A thin steel cover closes a power supply. If someone presses on it, it must not touch the live parts above it.

Measured in mm on the cover's inner face, x from the left outer side and y from the fan end:
- A heat sink at mains potential lies over x 12.2 to 48.3, y 24 to 78, with 3.1 between it and the steel.
- A capacitor's flat top, 23 across, is centred at x 65, y 64.5, with 8.1 below its vent.
- Usable floor: x 2.5 to 79, between the fan's notch at y 22 and air slots at y 82.5.
- At least 2.5 of air must remain under the sink.
- The piece must stay put when the cover is turned over, and must not feed a flame.

Quantity: 200,000 a year.

The air gap is enough until the cover bends, so all that is missing is a solid layer on the steel. Flame-retardant polycarbonate film, 0.4 thick, leaves 2.7 under the sink. Adhesive on its back holds it, and a steel-rule die cuts it from the roll.

One rectangle of 73 × 58 covers both sink and capacitor; two pieces would mean two placings. Laid centrally across the cover from y 23.5 to 81.5, it passes the sink by 0.5 at the fan end and 3.5 at the other, and stops 1 short of the slots, so it takes no air. Its corners are rounded to R2, as a sharp corner of film is the first to lift.

The part in FreeCAD (millimetres):

```python
"""Cover liner. The origin is the middle of its glued face, at x 40.75, y 52.5 on the cover; z points away from the steel."""

import FreeCAD as App
import Part
from FreeCAD import Vector

LINER_T = 0.4
COVER_LINER = (73, 58)

length, width = COVER_LINER
liner = Part.makeBox(length, width, LINER_T, Vector(-length / 2, -width / 2, 0))
corners = [
    e for e in liner.Edges
    if abs(e.Vertexes[0].Z - e.Vertexes[1].Z) > LINER_T / 2
]
result = liner.makeFillet(2, corners)

Part.show(result)
```
